This is the crossbar between two upright cheeks of a small frame. It carries a dispenser on its front and a breadboard on its top. One is needed.

Datum: the cheeks' front faces, at the frame's near end and the bar's underside. The frame is 165 mm wide over cheeks 12 mm thick. Each cheek has a rebate from the front, 6 mm deep and 12.2 mm high, open through its thickness, for glue.

The breadboard is 8.5 mm thick, is stuck to the cheeks' front faces and stands on the bar. The dispenser's foot is 12 mm high and 13 mm thick. It is held from the front by two 3 x 25 mm wood screws, 26 and 84 mm across, at half its height. Somebody may lean on the dispenser with 50 N, 38 mm in front of the bar.

I want a straight bar that holds wood screws across the grain and glues well, so a planed pine strip, sawn to 165 mm, is enough.

It is 12 mm high, which fills the rebates less a 0.2 mm glue line and matches the dispenser's foot. It is 15 mm deep: 6 mm sit in the rebates, and the other 9 mm carry the full 8.5 mm of the breadboard. The screws pass 13 mm of foot and still get 12 mm of thread without breaking out behind.

The leaning hand twists the bar about its middle, 7.5 mm behind its front, with 50 x 45.5 = 2275 N mm. If one end took it all, the shear would be 2275 / (0.22 x 15 x 12²) = 4.8 MPa, and pine bears about 6 MPa or more along its grain. At the bar's front, the foot tips about its lower edge with 50 x 38 = 1900 N mm, and the two screws, 6 mm above that edge, share 1900 / 6 = 317 N. Each screw is pulled with about 160 N, so I drill 2 mm pilots right through to avoid splitting the strip.

The model, in build123d:

```python
"""Lower rail.

Its origin is at the near end, in the middle of its depth and height; x runs to the back, y across and z up.
The cheeks' front faces are at x = 1.5 and the bar's underside is at z = -6.
FRAME_Y and PILL_SCREW_Y count from a line 86 mm before the near end.
"""

from build123d import *

FRAME_Y = 86
FRAME_W = 165
RAIL_H = 12
RAIL_D = 15
WOOD_PILOT = 2
PILL_SCREW_Y = (112, 170)


def facing(x):
    """A sketch plane for y and z, at that x; it extrudes toward the back."""
    return Plane.YZ.offset(x)


with BuildPart() as rail:
    Box(RAIL_D, FRAME_W, RAIL_H, align=(Align.CENTER, Align.MIN, Align.CENTER))
    with Locations(facing(RAIL_D / 2)), Locations(*[(y - FRAME_Y, 0) for y in PILL_SCREW_Y]):
        Hole(WOOD_PILOT / 2)

result = rail.part
```
